Turning a dial on a robotic mower raises and lowers its 1.2 kg cutter, and this part turns the dial's rotation into that lift; 20,000 are made a year. Measured from the plate it turns on, it lies under a keeper at 12.3 mm, is centred by a collar of 93.4 mm bore and 3.5 mm height, and meshes at 6 mm with a 25-tooth pinion of module 2 and 8 mm face, 85 mm from its axis. Through its middle slides the cutter's cup, which can't turn and has an outside thread of three starts and 24 mm lead, 80 mm across at the core and 86 mm at the crest, broken by two opposite 20-degree keyways and, midway between them, two flats 33 degrees wide at the core and 55 at the crest; the dial may be turned with 1 N m, and the room is dry.

The centre distance of 85 mm and a 25-tooth pinion call for 60 teeth. One turn of the dial then lifts the cutter by 24 x 25 / 60 = 10 mm, easy to count. At 1 N m on the dial the teeth carry 1 / 0.025 = 40 N.

Acetal slides on the cup and pinion without grease, and moulds accurately. A full inside thread would have to be unscrewed from its mould. I use three segments of 24 degrees instead. Each climbs only 1.6 mm, so the mould parts through their middle and draws straight. Spaced at 120 degrees, never more than one of them lies wholly in a gap of the cup's thread. Their ends are thinned by 0.33 mm a side, to enter the thread again after each gap.

A tube 12 mm high and about 3 mm thick runs in the collar with 0.3 mm of play under the keeper. A 2.8 mm web joins it to the toothed rim.

The part in CadQuery (millimetres):

```python
"""Height ring. The nut of the cup's thread, toothed outside. The plate it turns on lies at z = 136."""

import math
import cadquery as cq


def polar(radius, degrees):
    return radius * math.cos(math.radians(degrees)), radius * math.sin(math.radians(degrees))


def turned(points):
    """A half section (r, z), revolved about z."""
    return cq.Workplane("XZ").polyline(points).close().revolve(360, (0, 0, 0), (0, 1, 0))


CUP_R = 40
DRUM_Z = 136
STARTS, LEAD, THREAD_DEPTH = 3, 24, 3  # 10 mm to a turn of the dial
NUT_ARC = 12
MODULE = 2
RING_TEETH = 60
GEAR_W = 8
RING_H = 12
NUT_Z = DRUM_Z + RING_H / 2


def thread(inner, outer, start, stop, z):
    """A length of the height thread; its middle is at z where the angle is 0. The nut's segments are thinner at their ends, to enter the cup's thread after each keyway."""
    wide, narrow = 2.65, 1.35
    relief = [0.33, 0.08, 0, 0, 0, 0.08, 0.33]
    sections = []
    for k, by in enumerate(relief):
        angle = start + (stop - start) * k / (len(relief) - 1)
        section = cq.Wire.makePolygon(
            [
                cq.Vector(inner, 0, by - narrow),
                cq.Vector(outer, 0, by - wide),
                cq.Vector(outer, 0, wide - by),
                cq.Vector(inner, 0, narrow - by),
            ],
            close=True,
        )
        place = cq.Location(cq.Vector(0, 0, z + LEAD * angle / 360), cq.Vector(0, 0, 1), angle)
        sections.append(section.moved(place))
    return cq.Workplane(obj=cq.Solid.makeLoft(sections))


def gear(teeth, z0, z1):
    """Involute teeth, 20 degrees; one tooth lies on +x."""
    pitch, pressure = MODULE * teeth / 2, math.radians(20)
    base, root, tip = pitch * math.cos(pressure), pitch - 1.25 * MODULE, pitch + MODULE

    def involute(r):
        a = math.acos(min(base / r, 1))
        return math.tan(a) - a

    def half(r):
        return math.degrees((math.pi * MODULE / 2 - 0.2) / (2 * pitch) + involute(pitch) - involute(r))

    radii = (root, pitch - MODULE / 4, tip)
    outline = cq.Workplane("XY", origin=(0, 0, z0)).moveTo(*polar(root, -half(root)))
    for k in range(teeth):
        up, down = ([polar(r, 360 * k / teeth + s * half(r)) for r in radii] for s in (-1, 1))
        outline = (
            outline.threePointArc(up[1], up[2])
            .lineTo(*down[2])
            .threePointArc(down[1], down[0])
            .lineTo(*polar(root, 360 * (k + 1) / teeth - half(root)))
        )
    return outline.close().extrude(z1 - z0)


r, root, low, top = CUP_R + THREAD_DEPTH + 0.5, MODULE * (RING_TEETH / 2 - 1.25), NUT_Z - GEAR_W / 2, DRUM_Z + RING_H

ring = gear(RING_TEETH, low, low + GEAR_W)
for s in (-1, 1):
    ring = ring.cut(turned([(r, NUT_Z + s * 1.4), (root - 2.8, NUT_Z + s * 1.4), (root - 2.6, NUT_Z + s * 7), (r, NUT_Z + s * 7)]))
ring = ring.cut(cq.Workplane("XY", origin=(0, 0, DRUM_Z)).circle(r + 1).extrude(RING_H))

ring = ring.union(turned([(r + 0.15, DRUM_Z), (r + 2.85, DRUM_Z), (r + 3, NUT_Z), (r + 2.85, top), (r + 0.15, top), (r, NUT_Z)]))
segment = thread(CUP_R + 0.4, r + 0.3, 90 - NUT_ARC, 90 + NUT_ARC, NUT_Z - LEAD / 4)
for k in range(STARTS):
    ring = ring.union(segment.rotate((0, 0, 0), (0, 0, 1), 360 * k / STARTS), clean=False)

result = ring
```
